In this gimbal the tilt servo's case moves with the camera, and a bracket must join the two. From the output axis and the ears' underside, the case is 12.2 mm thick and 22.8 mm long, reaches 17.5 mm away from the output, and has ear holes 8.6 mm behind and 19.2 mm ahead of the axis. Above it goes a camera cradle with a flat 27.4 x 18.2 mm floor, its centre 10.6 mm ahead and 0.4 mm away from the output side, located by two 2 mm pins 14 mm apart and 5.5 mm behind that centre. The head tilts from 58° down to 90° up, over a flat surface 21.9 mm below the axis and a hub 12.8 mm below it. Two three-wire leads need an anchor at the rear. It sees 0.18 N m or 6 N, and 200 are made each year.

A plate with two lugs does it: the plate lies 0.3 mm over the case, and the lugs stand under the servo's ears. Printed in PLA on the cradle's face, it has a flat bed side and its lugs point up.

The plate is 1.4 mm thick, which keeps the camera close to the tilt axis. The lugs are 23.4 mm apart and 2.6 mm thick, swelling to 4.7 mm round each screw, because a 2 x 7 screw reaches 4.5 mm past the ear.

Two corners are cut for the swing. The front lug's 0.6 mm bevel raises its gap over the flat surface at 58° down from 0.2 to 0.5 mm. The rear lug's square corner would swing on 12.8 mm, just touching the hub's height; a 1.2 mm bevel brings it to 12.2 mm.

A tongue on the tail, notched to a 3.4 mm neck, takes a zip tie for both leads. Two 2.1 mm holes take the pins.

CAD program (CadQuery, mm):

```python
"""Holder."""

import cadquery as cq

PLAY = 0.3  # a side, round a servo case
LEAD_IN = 0.3
EDGE = 0.4  # chamfer of printed edges
SERVO_L = 22.8
SERVO_W = 12.2
SERVO_AXIS = 6.1  # from the near end of the case
SERVO_MID = SERVO_AXIS - SERVO_L / 2
SERVO_DOWN = 17.5
EAR_PITCH = 27.8
EAR_HOLES = [(0, SERVO_MID + side * EAR_PITCH / 2) for side in (-1, 1)]
PILOT = 1.6
TIE_W = 2.5
TIE_T = 1
TIE_WAY = TIE_W + 1  # notch that keeps the tie in its place
NECK_W, NECK_T = 3.4, 1.4
SERVO_GAP = SERVO_L + 2 * PLAY
PLATE_X, PLATE_Y = -0.4, -10.6  # middle of the plate and of the cradle on it
PLATE_Z, PLATE_T = SERVO_W / 2 + PLAY, NECK_T
SEAM_Z = PLATE_Z + PLATE_T
LUG_T, LUG_L, LUG_BLEND, LUG_CORNER = 2.6, 4.8, 1.5, 0.6
SWELL_H, SWELL_FOOT, SWELL_TOP = 2.1, 8, 2.4  # thickens each lug round its screw
TAIL_W, TAIL_CORNER = 12.8, 1.2  # the plate's tail carries the rear lug
TONGUE_X, TONGUE_Y, TONGUE_TIP = -22, 10.5, 1.4  # the tie's neck on the tail, and what stands beyond it
CRADLE_W = 27.4
CRADLE_L = 18.2
CRADLE_R = 1.3
DOWELS, DOWEL_HOLE = [(-7, 5.5), (7, 5.5)], 2.1  # locate the cradle on the holder

front_lug, rear_lug = SERVO_MID - SERVO_GAP / 2 - LUG_L, SERVO_MID + SERVO_GAP / 2
plate_front, plate_rear = PLATE_Y - CRADLE_L / 2, PLATE_Y + CRADLE_L / 2

plate = (
    cq.Workplane("XY", origin=(PLATE_X, PLATE_Y, PLATE_Z))
    .rect(CRADLE_W, CRADLE_L)
    .extrude(PLATE_T)
    .edges("|Z")
    .fillet(CRADLE_R)
    .union(cq.Workplane("XY", origin=(-LUG_T, front_lug, PLATE_Z)).box(LUG_T, LUG_L, PLATE_T, centered=False))
    .edges("|Z")
    .filter(lambda e: abs(e.Center().y - plate_front) < 0.01 and abs(e.Center().x) < LUG_L)
    .fillet(LUG_BLEND)
)

tongue_front, tongue_rear = TONGUE_Y - NECK_W / 2 - TIE_T, TONGUE_Y + NECK_W / 2 + TIE_T
tongue_end = TONGUE_X - TIE_WAY / 2 - TONGUE_TIP
tail = (
    cq.Workplane("XY", origin=(0, 0, PLATE_Z))
    .polyline([
        (-TAIL_W, plate_rear), (0, plate_rear), (0, rear_lug + LUG_L), (-LUG_T, rear_lug + LUG_L), (-SERVO_DOWN, tongue_rear),
        (tongue_end, tongue_rear), (tongue_end, tongue_front), (-SERVO_DOWN, tongue_front),
    ])
    .close()
    .extrude(PLATE_T)
    .edges("|Z and <X")
    .chamfer(EDGE)
)
notches = (
    cq.Workplane("XY", origin=(TONGUE_X, TONGUE_Y, PLATE_Z))
    .rarray(1, NECK_W + 2 * TIE_T, 1, 2)
    .rect(TIE_WAY, 2 * TIE_T)
    .extrude(PLATE_T)
    .edges("|Z")
    .fillet(EDGE)
)
holder = plate.union(tail.cut(notches))

swell = [(-LUG_T, SWELL_FOOT / 2), (-LUG_T - SWELL_H, SWELL_TOP / 2)]
for start in (front_lug, rear_lug):
    lug = (
        cq.Workplane("XZ", origin=(0, start, 0))
        .polyline([
            (0, -SERVO_W / 2), (0, PLATE_Z), (-LUG_T, PLATE_Z),
            *swell, *[(x, -z) for x, z in reversed(swell)], (-LUG_T, -SERVO_W / 2),
        ])
        .close()
        .extrude(-LUG_L)
        .edges("|Y")
        .filter(lambda e: abs(e.Center().z) < SERVO_W / 2 - EDGE)
        .fillet(LUG_BLEND)
    )
    holder = holder.union(lug)

holder = holder.faces("<Z").edges("|X").sort(lambda e: e.Center().y)[1:3].chamfer(EDGE)
holder = holder.faces("<Z").edges("<Y").chamfer(LUG_CORNER)  # clears the flat surface below as the head tilts down
holder = holder.faces("<Z").edges(">Y").chamfer(TAIL_CORNER)  # clears the hub as it tilts up

holder = (
    holder.copyWorkplane(cq.Workplane("YZ"))
    .pushPoints([(y, 0) for _, y in EAR_HOLES])
    .cskHole(PILOT, PILOT + 2 * LEAD_IN, 90)
)
holder = (
    holder.copyWorkplane(cq.Workplane("XY", origin=(PLATE_X, PLATE_Y, SEAM_Z)))
    .pushPoints(DOWELS)
    .cskHole(DOWEL_HOLE, DOWEL_HOLE + 2 * LEAD_IN, 90)
)

result = holder
```
